Can you do the cross at the heart of an android's waist joint? It lets the chest pitch from 5° back to 15° forward and roll 10° either way.

From its centre, two 608 bearings (bore 8, inner ring 12.5 outside, 7 wide) sit left and right with their near faces 24 mm out. Two more sit front and back, near faces 20 mm out. A shoulder screw comes in through each: shoulder 8 × 10 mm, thread M6 × 11, its head against the bearing's outer side. The shoulders must seat firmly, and nothing may rub on an outer ring or squeeze the bearings.

With the chest's weight and the pull of the waist's rods, each pair of bearings carries up to 2,400 N. Indoors, 30 a year.

The bearings fix where the four ends lie, so the body is a flat octagon, 44 × 36 mm and 16 mm thick, milled from plate and anodised. It is drawn for 6061, which is too soft under the screws' shoulders, as shown below: that must change to 7075-T6.

A 10 mm shoulder that passes a 7 mm bearing ends 3 mm inside its near face. That is 1 mm below the end of each arm, so the arm is counterbored 8 mm for it. A boss round the counterbore fills the space up to the bearing and stops 0.15 mm short, so the shoulder seats first and the bearing isn't squeezed. At 11.5 mm across, it can touch only the inner ring.

Boss and counterbore together hold the shoulder over 2.85 mm. At 1,200 N a screw, that is 1,200 / (8 × 2.85) = 53 MPa on average, and the thread is spared most of the side load. But the load acts at the bearing's middle, 3.65 mm outside the boss, so it also tips the shoulder, with 1,200 × (3.65 + 2.85 / 2) = 6,100 N mm. The screw's tension has to hold that. The shoulder's end sits on a ring from 6 to 8 mm across, and 6,100 × 8 × 8 / (8² + 6²) = 3,900 N keeps it seated all round. Tighten the screws to 6.5 N m, which gives about 6,500 / (0.2 × 6) = 5,400 N. Friction can shift that by a quarter, to anything from 4,100 to 6,800 N. The ring has 22 mm², so with the tipping its edge bears up to (6,800 + 3,900) / 22 = 490 MPa. 6061-T6 yields at about 275 MPa and would let the screws go slack; 7075-T6 yields at about 500. The M6 threads are 12.5 mm deep for 11 mm of screw. Their drill holes stop short of each other at the centre.

The model, in FreeCAD:

```python
"""Waist cross."""

import FreeCAD as App
import Part
from FreeCAD import Vector

PITCH = {2: 0.4, 3: 0.5, 4: 0.7, 6: 1, 8: 1.25}
CROSS_X = 22
CROSS_Y = 18
CROSS_T = 16
CROSS_BOSS, BOSS_CHAMFER = 2, 0.3  # a boss on each arm of a cross lies at its bearing's inner ring
CROSSES = {"Waist": (9, CROSS_T, 11.5, 0.15, 1, 12.5), "Neck": (5, 10, 5.5, 0.1, 0, 6)}  # half width of an arm, thickness, boss, its play, the axle's seat under the arm's end, thread depth
X, Y, Z = Vector(1, 0, 0), Vector(0, 1, 0), Vector(0, 0, 1)


def both_halves(half):
    """An outline from its +x half."""
    return [*half, *((-x, y) for x, y in half[::-1] if x)]


def bosses(places, d, low, high):
    return [Part.makeCylinder(d / 2, high - low, point + out * low, out) for point, out in places]


def holes(places, d, depth, above=0):
    return bosses(places, d, -depth, above)


def tapped(places, d, depth):
    """Blind threads, drilled three pitches deeper."""
    return holes(places, d, depth) + holes(places, d - PITCH[d], depth + 3 * PITCH[d])


AXLE = {"Waist": (8, 10, 6, 11, 13, 5.5), "Neck": (4, 6, 3, 5, 5.5, 3), "Wrist": (3, 5, 2, 3, 5, 2)}  # shoulder, thread and head: diameter and length


def cross_seats(x, y):
    return [(X * x, X), (X * -x, X * -1), (Y * y, Y), (Y * -y, Y * -1)]


def cross_outline(x, y, arm):
    return both_halves([(arm, -y), (x, -arm), (x, arm), (arm, y)])


def cross(x, y, thickness, arm):
    points = [Vector(px, py, -thickness / 2) for px, py in cross_outline(x, y, arm)]
    return Part.Face(Part.makePolygon(points + points[:1])).extrude(Z * thickness)


joint = "Waist"
x = CROSS_X
y = CROSS_Y

arm, thickness, boss, play, sunk, depth = CROSSES[joint]
r, top = boss / 2, CROSS_BOSS - play
seats = cross_seats(x, y)
stubs = bosses(seats, boss, 0, top - BOSS_CHAMFER)
stubs += [Part.makeCone(r, r - BOSS_CHAMFER, BOSS_CHAMFER, point + out * (top - BOSS_CHAMFER), out) for point, out in seats]

piece = cross(x, y, thickness, arm).multiFuse(stubs).removeSplitter()
piece = piece.cut(holes(seats, AXLE[joint][0], sunk, CROSS_BOSS))
piece = piece.cut(tapped(cross_seats(x - sunk, y - sunk), AXLE[joint][2], depth))

result = piece.removeSplitter()
Part.show(result)
```
